Two of these a year are needed as the fixed half of a robot base's end stop, which must leave the turret at least ±170° of travel. The block sits on the drive's flat bearing ring (height zero), under some of the M4 bolts spaced 30° apart on a 102 mm circle, in the space between a turning flange of 89 mm diameter and a turning skirt of 116 mm bore, with the turret's underside at 18 mm. A pin in a sleeve of 11 mm diameter travels round at 51 mm radius with its end at 10 mm height, and strikes from either side with 3.1 kN, or 5.5 kN in a crash.

Travel limits the lug's width, and the crash sets its strength. A lug 6 mm wide meets the sleeve when their middles are 8.5 mm apart, which is 9.6° at 51 mm radius, so the turret gets ±170.4°.

The lug is 12 mm wide radially, which fits between flange and skirt, and rises to 16 mm for 6 mm of overlap with the pin. In a crash the force acts 8 mm above its root, so the stress is 5,500 × 8/72 = 610 MPa. That calls for 42CrMo4, hardened and tempered to 34 HRC, which yields near 900 MPa.

The foot is a 5 mm thick arc under four bolts, spread over 90°. Each bolt's share of the crash is then about 1.4 kN. I mill lug and foot from one piece, so no joint lies in the load path, and blacken it against rust.

The part in CadQuery (millimetres):

```python
"""Stop block. Under four of the base's gear bolts; the turret's pin meets its lug from either side"""

import math
import cadquery as cq

CLEAR = {2.5: 2.9, 3: 3.4, 4: 4.5, 5: 5.5, 6: 6.6, 8: 9}
BLOCK_W = 12
BLOCK_T = 5
BLOCK_BOLTS = 4
LUG_W = 6
LUG_H = 16
BOLTS = 12
RING_D = 110  # crossed roller bearing
BOLT = 4
BOLT_PCD = 102


def polar(r, angle):
    return r * math.cos(math.radians(angle)), r * math.sin(math.radians(angle))


def pitch_circle(pcd, count, start=0):
    return [polar(pcd / 2, start + 360 * k / count) for k in range(count)]


BLOCK_SPAN = 360 / BOLTS * (BLOCK_BOLTS - 1)
BLOCK_CIRCLE = pitch_circle(BOLT_PCD, BOLTS, -BLOCK_SPAN / 2)


def block_outline():
    inner, outer = (BOLT_PCD - BLOCK_W) / 2, (BOLT_PCD + BLOCK_W) / 2
    end = BLOCK_SPAN / 2
    x, y = polar(BOLT_PCD / 2, end)
    dx, dy = polar(BLOCK_W / 2, end + 90)
    return (
        cq.Workplane("XY")
        .moveTo(*polar(outer, -end))
        .threePointArc((outer, 0), polar(outer, end))
        .threePointArc((x + dx, y + dy), polar(inner, end))
        .threePointArc((inner, 0), polar(inner, -end))
        .threePointArc((x + dx, -y - dy), polar(outer, -end))
        .close()
    )


block = (
    block_outline()
    .extrude(LUG_H)
    .copyWorkplane(cq.Workplane("XY", origin=(0, 0, BLOCK_T)))
    .rarray(1, RING_D + LUG_W, 1, 2)
    .rect(2 * RING_D, RING_D)
    .cutBlind(LUG_H)
    # gear bolts
    .pushPoints(BLOCK_CIRCLE[:BLOCK_BOLTS])
    .hole(CLEAR[BOLT], BLOCK_T)
)

result = block
```
